This shaft holds a drone motor's rotor to its bearings. All heights are in mm from the motor's mounting face, which the shaft must not touch.

In order, it passes through a 6004 bearing (20 bore, from 4 to 16), a spacer, a second 6004 (28 to 40) and the rotor bell (bore 20.01, 40 to 55.5). An M20 x 1 nut, 6 high, closes the stack at 55.5. Beyond it the shaft centres a propeller plate with an 18 mm bore, between 68 and 72.8.

The propeller is screwed to the bell, so the shaft carries no drive torque. It takes 372 N of thrust in either direction, as half the motors hang upside down, and about 50 N m of rocking once a turn. Someone must be able to hold it while tightening the nut. Wet, with crop chemicals. 80,000 a year.

Thrust comes from both sides, so the whole stack is clamped solid: a 25 mm head bears on the first bearing's inner ring, and the nut pulls bearings, spacer and bell against it. The head starts 1 mm clear of the mounting face.

I turn it from stainless 420 bar in one chucking, which keeps bearing seats and pilot on one axis. A 13 mm bore removes 42% of the section but only 18% of the bending strength. What is left has Z = 645 mm3, so 50 N m gives 78 MPa beside the upper bearing.

The end steps down to 17.96 mm to centre the propeller plate and runs on to 75 mm. A 4 mm cross hole at 69 mm takes a pin that holds the shaft while the nut is tightened.

The part in OpenSCAD (millimetres):

```openscad
// Motor shaft.

$fn = 96;

SHAFT_D = 20;
BEARING_Z = [4, 28];
HUB_TOP = 55.5;
CLAMP_Z = 68;
PILOT_D = 18;  // the shaft's end centres the propeller

SHAFT_END = CLAMP_Z + 7;
SHAFT_THREAD = [HUB_TOP - 1, 64];
SHAFT_PROFILE = [
    [PILOT_D / 2 - 1, SHAFT_END],
    [PILOT_D / 2 - 0.02, SHAFT_END - 1],
    [PILOT_D / 2 - 0.02, SHAFT_THREAD[1]],
    [SHAFT_D / 2, SHAFT_THREAD[1] - 1],
    [SHAFT_D / 2, BEARING_Z[0]],
    [12.5, BEARING_Z[0]],
    [12.5, 1]
];

module shaft_holes() {
    // a pin holds the shaft while its nut is tightened
    translate([0, 0, CLAMP_Z + 1])
        rotate([0, 90, 0])
            cylinder(d = 4, h = PILOT_D + 2, center = true);
}

module shaft() {
    difference() {
        rotate_extrude()
            polygon(concat(SHAFT_PROFILE, [[6.5, 1], [6.5, SHAFT_END]]));
        shaft_holes();
    }
}

shaft();
```
